This part anchors the last, closed end of a finger's air bellows over the nail of a therapy glove. Measure from its rear face, along the bellows' axis, which runs 9 mm above the cloth. A soft 12.6 mm collar comes in from the rear and ends, closed, 6 mm inside. Its 13.8 mm bead has its catching face 1.7 mm in, and the 17 mm folds begin at the rear face itself.

Below are 2 mm of cloth, pressed to 1.3 mm, and a 1.2 mm plate. Both have 3 mm holes at 2.5 and 11.5 mm from the rear face; the plate's are countersunk to 4.4 mm on the skin side. The cloth ends 26 mm from the rear face. The bellows pushes forward with up to 19 N and pulls back with 10 N, and a snag may lift the part with 40 N. We need 100,000 a year.

Only one collar comes in, so only the rear wall needs a seat: a closed 12.8 mm ring through which the bead snaps. The bellows stops 6 mm inside, so the roof can be short. It is 9 mm long over a 14 mm floor, and the front wall leans back between them at about 16°. That wall ties the roof to the floor, which would otherwise hang from the rear wall alone.

The part is injection moulded in glass-filled nylon with walls of up to 1.6 mm. Its sides are open and drafted by 1°, so the mould draws across the finger and a single slide makes the seat. It is 16 mm wide.

The two 2.8 mm pegs stand 9 mm apart about the middle of the floor and match the cloth's holes. They are staked into the plate, and a 40 N snag loads them to 3.2 MPa. The bellows' push, 19 N at 9 mm above the cloth, tips the part forward and adds about 19 N, or 3.1 MPa, to the rear peg.

The model, in FreeCAD:

```python
"""Tip holder. The origin lies on the bellows' axis, 9 mm ahead of the rear face; X runs toward the fingertip, Z away from the finger.

The pegs are drawn as staked, with their heads. For the mould, set staked = False: they are then straight and pass the holes.
"""

import math
import FreeCAD as App
import Part
from FreeCAD import Vector

HOLDER_L, HOLDER_W, HOLDER_H, HOLDER_WALL, HOLDER_R = 18, 16, 18, 1.6, 1.2
TIP_SLANT, DRAFT = 5, 1
SEAT_D, LEAD_IN = 12.8, 0.3  # the seats are closed all round
PEG_D = 2.8
PEG_PITCH = 9
HEAD_D = 4.4
PLATE_T = 1.2
PINCH = 0.7
TIP_PEGS = (TIP_SLANT - HOLDER_L / 2) / 2  # middle of the tip holder's floor
AXIS_H = HOLDER_H / 2
CLOTH_T = 2
LEAN = 0.15


def holder_outline(inset, radius, y):
    """Seen from the side: a frame with a short roof and a slanted end."""
    back, floor, roof = -HOLDER_L / 2, TIP_SLANT, 0
    corners = [Vector(back, y, -AXIS_H), Vector(floor, y, -AXIS_H), Vector(roof, y, AXIS_H), Vector(back, y, AXIS_H)]
    normals = []  # outward, of the side that starts at each corner
    for i in range(4):
        side = corners[(i + 1) % 4] - corners[i]
        normals.append(Vector(side.z, 0, -side.x).normalize())

    arcs = []
    for i, corner in enumerate(corners):
        before, after = normals[i - 1], normals[i]
        both = before + after
        centre = corner - both * ((inset + radius) / (1 + before.dot(after)))
        middle = centre + both * (radius / both.Length)
        arcs.append((centre + before * radius, middle, centre + after * radius))

    edges = []
    for i, (start, middle, end) in enumerate(arcs):
        edges.append(Part.Arc(start, middle, end).toShape())
        edges.append(Part.LineSegment(end, arcs[(i + 1) % 4][0]).toShape())
    return Part.Wire(edges)


def drafted(inset, radius, taper):
    """The outline across the holder's width, drafted both ways from the middle."""
    d = HOLDER_W / 2 * math.tan(math.radians(taper))
    return Part.makeLoft([
        holder_outline(inset + d, radius - d, -HOLDER_W / 2),
        holder_outline(inset, radius, 0),
        holder_outline(inset + d, radius - d, HOLDER_W / 2),
    ], True, True)


def seat_pin(reach=HOLDER_L):
    """The room of the seat in the end wall."""
    start, face, slope = HOLDER_L / 2 - 1.5 * HOLDER_WALL, HOLDER_L / 2 - LEAN, math.tan(math.radians(DRAFT))
    pin = turned([(x, SEAT_D / 2 + (x - start) * slope + more) for x, more in ((start, 0), (face - LEAD_IN, 0), (face, LEAD_IN), (reach, LEAD_IN))])
    return pin.rotated(Vector(0, 0, 0), Vector(0, 0, 1), 180)


def peg(staked):
    """Down from the holder's floor. Staked, its end fills the plate's countersink; as moulded, it is longer by that volume."""
    end, sink, r, head = CLOTH_T - PINCH + PLATE_T, (HEAD_D - PEG_D) / 2, PEG_D / 2, HEAD_D / 2
    spare = sink * ((head ** 2 + head * r + r ** 2) / (3 * r ** 2) - 1)
    tail = [(end - sink, r), (end, head)] if staked else [(end + spare - 0.2, r), (end + spare + 0.1, r - 0.3)]
    stud = turned([(-HOLDER_WALL / 2, r), *tail])
    return stud.rotated(Vector(0, 0, 0), Vector(0, 1, 0), 90).translated(Vector(0, 0, -AXIS_H))


def turned(outline):
    """A solid round X from its outline (x, radius)."""
    points = [(outline[0][0], 0), *outline, (outline[-1][0], 0), (outline[0][0], 0)]
    profile = Part.Face(Part.makePolygon([Vector(x, r, 0) for x, r in points]))
    return profile.revolve(Vector(0, 0, 0), Vector(1, 0, 0), 360)


staked = True

outside = drafted(0, HOLDER_R, DRAFT)
window = drafted(HOLDER_WALL, HOLDER_WALL / 3, -DRAFT)
stud = peg(staked)

holder = outside.cut(window).cut(seat_pin())
studs = [stud.translated(Vector(TIP_PEGS + side * PEG_PITCH / 2, 0, 0)) for side in (-1, 1)]

result = holder.fuse(studs).removeSplitter()
Part.show(result)
```
